This part closes the right side of the delivery robot's cabinet, z 266 to 952 above the floor, between a front cover that ends at y -177 and doors that start at y +178 (y from the wheel axle, x from the centreline). Neighbouring skins lie at x 253 and flare out by 3.5 from z 930 to the top; only the lower door's, up to z 588, is set in to x 240.

It fastens to a flange with its outer face at x 238, through holes for M4 at y ±110, z 934. Below, the deck's edge is at x 246.3, z 247 to 252 (further out within y ±26 and beyond y 140), and the base cover's top edge is at z 266, its inside at x 250 or beyond. A sheet brace behind has flange edges at x 246.3, y -181, and x 244.7, y 50.

The part also carries a bonded door post, x 238 to 250, y 155 to 171, which is pinned to the deck at its foot and screwed to the flange at its head. From y 172 on, the upper door's runner slides 0.6 inside the panel, at x 249.4. A seam between door and header meets it at z 889. Guests lean on it and trolleys push it. 2,000 a year, from a straight-opening mould.

A large visible cover at 2,000 a year suits an ABS injection moulding, here 3 mm thick and drawn sideways. I want screws only at the top, so the front and lower edges hook in, and the door post holds the rear one. A lip 7 mm long tucks behind the front cover, another drops behind the base cover, and two tongues below it bear on the deck's edge after 0.3 of play.

A flat wall this size would give under a hand. Nine level ribs, 5 deep, stop 0.3 short of the brace's rear flange, so a push soon lands on the metal. Two upright ribs tie them together. All the level ribs end at y 150, which leaves a smooth land for bonding the door post.

Two bosses with M4 inserts end at x 238, on the flange. A line 0.5 deep at z 889 carries the header's seam on along the side.

The part in build123d (millimetres):

```python
"""Right panel."""

from functools import cache
from math import asin, cos, radians, sin, sqrt, tan
from build123d import *

SIDES = (-1, 1)
WALL, SEAM, DRAFT = 3, 0.3, 1
CORNER_X, CORNER_Y = 176, 177
FACE_CROWN = 2920
BODY_R = 77
FLARE_R = 80.5
LEDGE_Z = 266
FLARE_Z = 930
RIM_Z = 952
BODY_Z = LEDGE_Z + 0.5
UPPER_DOOR = (BODY_R, 580, 888)
HEADER_Z = UPPER_DOOR[2] + 2
FIX_Z = 934
PANEL_X = CORNER_X + BODY_R - WALL
LIP_X, PANEL_RIB, PANEL_END, TONGUES = PANEL_X - 3.4, 5, 150, ((-150, -50), (45, 130))
SIDE_FIX_X = 238
SIDE_FIX_Y = (-110, 110)
DECK_Z = 247


def facing(x, y, z, way, across=None):
    """The plane through a point whose z points the given way."""
    return Plane((x, y, z), x_dir=across or ((0, 1, 0) if way[0] else (1, 0, 0)), z_dir=way)


LEFT = (-1, 0, 0)
RIGHT = (1, 0, 0)


def discs(plane, points, d, depth, mode=Mode.ADD):
    """Round pads that rise from a plane, or go behind it if depth is negative."""
    with BuildSketch(plane) as s:
        with Locations(*points):
            Circle(d / 2)
    extrude(s.sketch, amount=depth, mode=mode)


def holes(plane, points, d, depth):
    """Holes that go in behind a plane."""
    discs(plane, points, d, -depth, Mode.SUBTRACT)


def cone(plane, d0, d1, length, mode=Mode.ADD):
    """A drafted boss or core: d0 across on the plane, d1 at the given length behind it."""
    with Locations(plane):
        Cone(d1 / 2, d0 / 2, length, align=(Align.CENTER, Align.CENTER, Align.MAX), mode=mode)


def boss(plane, d, length):
    cone(plane, d, d + 2 * length * tan(radians(DRAFT)), length)


def block(xs, ys, zs, mode=Mode.ADD):
    with Locations((sum(xs) / 2, sum(ys) / 2, sum(zs) / 2)):
        Box(*(abs(b - a) for a, b in (xs, ys, zs)), mode=mode)


def rounded(plane, w, h, r=0, at=(0, 0)):
    """A rectangle with round corners, or an oblong."""
    with BuildSketch(plane) as s:
        with Locations(at):
            if not r:
                Rectangle(w, h)
            elif 2 * r < min(w, h):
                RectangleRounded(w, h, r)
            else:
                SlotOverall(max(w, h), min(w, h), rotation=0 if w > h else 90)
    return s.sketch


def outline(plane, points, r=0):
    turning = sum(a[0] * b[1] - a[1] * b[0] for a, b in zip(points, [*points[1:], points[0]]))
    with BuildSketch(plane) as s:
        Polygon(*(points if turning > 0 else points[::-1]), align=None)
        if r:
            fillet(s.vertices(), r)
    return s.sketch


def drafted(plane, w, h, r, rise, at=(0, 0), draft=DRAFT, mode=Mode.ADD):
    """A pad or pocket that narrows as it leaves its plane."""
    less = abs(rise) * tan(radians(draft))
    loft([rounded(plane, w, h, r, at), rounded(plane.offset(rise), w - 2 * less, h - 2 * less, r if 2 * r >= min(w, h) or not r else r - less, at)], ruled=True, mode=mode)


def skin_y(x, r):
    """How far the outline with corner radius r lies from the axle at x."""
    if abs(x) > CORNER_X * (1 + r / FACE_CROWN):
        return CORNER_Y + sqrt(r**2 - (abs(x) - CORNER_X) ** 2)
    return CORNER_Y - sqrt(FACE_CROWN**2 - CORNER_X**2) + sqrt((FACE_CROWN + r) ** 2 - x**2)


def plan(z, r, side=None):
    """The outline at height z: crowned faces, round corners, and straight or crowned sides."""
    a, b = asin(CORNER_X / FACE_CROWN), asin((CORNER_Y + side[1]) / side[0]) if side else 0
    arc = [(CORNER_X + r * sin(t), CORNER_Y + r * cos(t)) for t in (a, radians(45), radians(90) - b)]
    with BuildSketch(Plane.XY.offset(z)) as s:
        with BuildLine():
            for k in SIDES:
                near, far = [(k * x, k * y) for x, y in arc], [(-k * x, k * y) for x, y in arc]
                ThreePointArc(*near[::-1])
                ThreePointArc(near[0], (0, k * skin_y(0, r)), far[0])
                ThreePointArc(*far)
                if side:
                    flank = [(CORNER_X - side[0] * cos(b) + sqrt((side[0] + r) ** 2 - (y + side[1]) ** 2), y) for y in (arc[2][1], CORNER_Y / 2, 0)]
                    ThreePointArc(*[(-k * x, k * y) for x, y in flank])
                    ThreePointArc(*[(-k * x, -k * y) for x, y in flank[::-1]])
                else:
                    Line(far[2], (far[2][0], -far[2][1]))
        make_face()
    return s.sketch


@cache
def hull(*rows):
    """A solid through outlines (z, corner radius, side)."""
    with BuildPart() as p:
        loft([plan(*row) for row in rows], ruled=True)
    return p.part


def body_hull(t):
    """The cabinet with its flared top, t under its skin."""
    rows = [(BODY_Z - 40 * t, BODY_R - t), (FLARE_Z, BODY_R - t), (RIM_Z, FLARE_R - t)]
    return hull(*rows, (RIM_Z + 60, FLARE_R - t)) if t else hull(*rows)


def insert_boss(top, height):
    """A boss on the inside of a wall, with the seat for an M4 insert, cored down to the wall."""
    boss(top, 8.6, height + WALL / 2)
    holes(top, [(0, 0)], 5, 6.5)
    cone(top.offset(-6.5), 5, 4.6, height - 6.5, Mode.SUBTRACT)


x, y = PANEL_X, CORNER_Y - SEAM
inner = facing(x + 1, 0, 0, LEFT, (0, -1, 0))
tops = [facing(SIDE_FIX_X, v, FIX_Z, LEFT) for v in SIDE_FIX_Y]
lip = [(x + 1, -2.8), (LIP_X, -2.6), (LIP_X, 7), (x - 0.8, 7), (x - 0.8, 0), (x + 1, 0)]
with BuildPart() as p:
    add(body_hull(0) - body_hull(WALL))
    block((200, 300), (-y, y), (200, 1000), Mode.INTERSECT)
    # the line of the header's seam runs on along the side
    drafted(facing(x + WALL, 0, HEADER_Z - 1, RIGHT), 400, 1.4, 0, -0.5, draft=20, mode=Mode.SUBTRACT)
    # one lip lies between front shell and side brace, the other behind the base, with tongues that bear on the deck's edge
    extrude(outline(Plane.XY.offset(BODY_Z + 12), [(u, -y - v) for u, v in lip]), amount=FLARE_Z - BODY_Z - 20)
    extrude(outline(Plane.XZ.offset(-PANEL_END), [(u, BODY_Z - v) for u, v in lip]), amount=PANEL_END + y - 12)
    for ends in TONGUES:
        block((LIP_X, x - 0.8), ends, (DECK_Z + 1, BODY_Z - 6))
    for z in range(340, 900, 65):
        drafted(inner, PANEL_END + y - 8, 1.9, 0, PANEL_RIB + 1, ((y - 8 - PANEL_END) / 2, z))
    for v in (-60, 60):
        drafted(inner, 1.9, 600, 0, PANEL_RIB + 1.5, (v, 590))
    for top in tops:
        insert_boss(top, x + 1 - SIDE_FIX_X)

result = p.part
```
